Each of the two lamp panels in the camera turret sits in a nylon pocket and has to lose its heat through the pocket's floor. I need the piece that carries it. Take the panel's back as datum. The nylon floor starts there and is 6.7 thick, and the face of a 3 mm aluminium spreader lies 7.0 below. The spreader is 12.5 wide there, with one edge 3.5 from your axis, and is bedded to the nylon in silicone. It can be tapped M2 on your axis.

The panel is 28 x 17 and is bonded down flat. Its four LEDs stand in a square of 6.6 pitch, centred on your axis. The pocket is 18 wide, and the panel's own screw inserts begin 16 from the axis. The hole through the nylon is yours to set.

Expect 1.8 W per panel for hours, more in short bursts. The pocket gets wet and the turret's inside must stay dry. 200 a year.

Heat has to cross 7.0 mm from panel to spreader, so the plug is exactly that long and both ends are faced flat. It is turned from 6061 aluminium. With a 12 mm body and a 2.3 mm screw hole, the section is 109 mm², and 7 / (0.167 × 109) gives about 0.4 K/W: less than 1 K at 1.8 W. The spreader's edge leaves about 84 mm² of the lower end in contact, but even 84 mm² over the whole length would give only 0.5 K/W, or 0.9 K.

The head is 15 mm across and 2 mm thick. It covers the LEDs' square, whose centres lie 9.3 mm apart on the diagonal, and fits the 18 mm pocket. Its shoulder rests on a step in the nylon and sets the depth, and it gives the bonding adhesive a longer path against water. The nylon needs a 12.3 mm hole, with a 15.3 mm recess 2 mm deep for the head.

One M2 screw pulls the spreader up against the plug, because a glue line alone could leave a gap there. The shoulder stops the plug, so the screw must be tightened while the spreader's silicone is still soft. Its head sits in a counterbore 4.3 wide and 2.3 deep, below the face, so that the panel still lies flat. The screw's hole leads through to the turret's inside, so it takes a sealing screw with an O-ring under the head. A 0.3 mm lead at the lower end helps the plug into its hole.

CAD program (build123d, mm):

```python
"""Lamp heat plug. Bonded into the pocket's floor; the lamp board, bonded over it, seals it a second time."""

from build123d import *

SPREADER_T = 2
PLUG_D, PLUG_HEAD_D, PLUG_L, PLUG_LEAD, PLUG_SCREW_D, PLUG_SCREW_SUNK = 12, 15, 7, 0.3, 4.3, 2.3
CLEAR = {2: 2.3, 2.5: 2.9, 3: 3.4, 4: 4.5}


def turned(*outline, mode=Mode.ADD):
    """Revolves an outline of (diameter, z) about z."""
    with BuildSketch(Plane.XZ) as half:
        Polygon(*[(d / 2, z) for d, z in outline], align=None)
    revolve(half.sketch, Axis.Z, mode=mode)


PLUG_OUTLINE = [(PLUG_D - 2 * PLUG_LEAD, -PLUG_L), (PLUG_D, PLUG_LEAD - PLUG_L), (PLUG_D, -SPREADER_T), (PLUG_HEAD_D, -SPREADER_T), (PLUG_HEAD_D, 0)]

with BuildPart() as plug:
    turned(*PLUG_OUTLINE, (0, 0), (0, -PLUG_L))
    CounterBoreHole(CLEAR[2] / 2, PLUG_SCREW_D / 2, PLUG_SCREW_SUNK)

result = plug.part
```
